- Hollow pivot on one side of a robot's tilting wrist. A drive shaft turns inside it. 300 a year.
- Datum: the tilting body's side face, on the pivot axis; z outward.
- Body: bore 38 H7 with grease behind it; six M3 threads on a 46 mm circle. A gear turns in the bore from z −13.
- Fork cheek: z 13 to 23, with a 55 mm bore for a 35 × 55 × 10 ball bearing. The pivot goes in through that bore after the body is in place, and the bearing follows.
- Drive shaft: 8 mm, in two 8 × 22 × 7 bearings with a 9 mm sleeve between them, the first from z 1. A 10 × 26 × 7 seal sits on the gear's side and runs on the shaft's 10 mm collar, z −13 to 1.
- A pulley turns from z 28.5.
- Load: 600 N radial at the bearing; the wrist swings ±135°.

Because the pivot passes through the 55 mm bore, its flange can be 54 mm at most. That still leaves room for six M3 heads round a 39 mm shoulder.

The shoulder ends at z 13 and stops the ball bearing. The 35 mm journal is ground 0.01 over size to grip the inner ring, and a circlip groove holds it. Stress is low: 600 N × 12 mm / 5,200 mm³ = 1.4 MPa where the shoulder meets the flange. Steel is chosen for a journal that can be ground and stays true with thin walls.

Inside, a 22 mm seat takes both shaft bearings against a small shoulder, with a second circlip groove outside them. Behind that shoulder is the 26 mm seat of the seal. The pilot, 8 mm long, carries an O-ring, so the grease stays in the body.

Journal and bearing seat are turned in one chucking, and the journal is then ground true to that seat, which keeps the drive shaft on the pivot axis as the wrist swings.

The part in CadQuery (millimetres):

```python
"""Trunnion. stock: left on the journal's side for grinding."""

import cadquery as cq

LEAD = 0.5  # lead-in chamfer of seats and spigots
PLAY = 0.04  # a spigot is this much under its H7 bore
JOURNAL_GRIP = 0.01
CLEAR = {3: 3.4, 4: 4.5, 5: 5.5, 6: 6.6, 8: 9, 10: 11, 14: 15.5, 16: 18}
GROOVE_WIDTH = 2.5

SMALL_BEARING = (8, 22, 7)
SMALL_SEAL = (10, 26, 7)
SMALL_LAND = 19
SPACER = (8.1, 12, 9)
PAIR = 2 * SMALL_BEARING[2] + SPACER[2]  # over two 608 and their sleeves
TILT_BEARING = (35, 55, 10, 1.2)
FORK_GAP = 86
TILT_NEAR = -30
BEVEL_ROOM = 38
TRUNNION_FLANGE, TRUNNION_T, TRUNNION_PCD, TRUNNION_PILOT, TRUNNION_SHOULDER, TRUNNION_LENGTH, TRUNNION_BEARINGS = 54, 6, 46, 8, 39, 28, 1
TRUNNION_RING = (35, -4)
CLIP_35, CLIP_22 = (33, 1.6), (23, 1.1)  # DIN 471 and 472: groove and its width


def ring_groove(radius, bore, z):
    """Profile of the groove for an O-ring round a spigot, going up."""
    return (radius, z - GROOVE_WIDTH / 2), (bore / 2, z - GROOVE_WIDTH / 2), (bore / 2, z + GROOVE_WIDTH / 2), (radius, z + GROOVE_WIDTH / 2)


def seal_bore(floor, mouth):
    """Profile of the seat of a small lip seal, going down."""
    r = SMALL_SEAL[1] / 2
    return (r, floor), (r, mouth + LEAD), (r + LEAD, mouth)


stock = 0

pilot, flange, shoulder, journal = (BEVEL_ROOM - PLAY) / 2, TRUNNION_FLANGE / 2, TRUNNION_SHOULDER / 2, (TILT_BEARING[0] + JOURNAL_GRIP) / 2 + stock
stop, end, low = FORK_GAP / 2 + TILT_NEAR, TRUNNION_LENGTH, -TRUNNION_PILOT
groove, clip = CLIP_35[0] / 2, stop + TILT_BEARING[2]
seat, land, inner_groove, inner_clip, seal = SMALL_BEARING[1] / 2, SMALL_LAND / 2, CLIP_22[0] / 2, TRUNNION_BEARINGS + PAIR, low + SMALL_SEAL[2]

profile = [
    (pilot - LEAD, low), (pilot, low + LEAD), *ring_groove(pilot, *TRUNNION_RING), (pilot, 0),
    (flange, 0), (flange, TRUNNION_T), (shoulder, TRUNNION_T), (shoulder, stop), (journal, stop),
    (journal, clip), (groove, clip), (groove, clip + CLIP_35[1]), (journal, clip + CLIP_35[1]),
    (journal, end - LEAD), (journal - LEAD, end),
    (seat + LEAD, end), (seat, end - LEAD), (seat, inner_clip + CLIP_22[1]),
    (inner_groove, inner_clip + CLIP_22[1]), (inner_groove, inner_clip), (seat, inner_clip),
    (seat, TRUNNION_BEARINGS), (land, TRUNNION_BEARINGS), (land, seal), *seal_bore(seal, low),
]

trunnion = (
    cq.Workplane("XZ")
    .polyline(profile)
    .close()
    .revolve(360, (0, 0, 0), (0, 1, 0))
    .copyWorkplane(cq.Workplane("XY", origin=(0, 0, TRUNNION_T)))
    .polarArray(TRUNNION_PCD / 2, 0, 360, 6)
    .hole(CLEAR[3])
)

result = trunnion
```
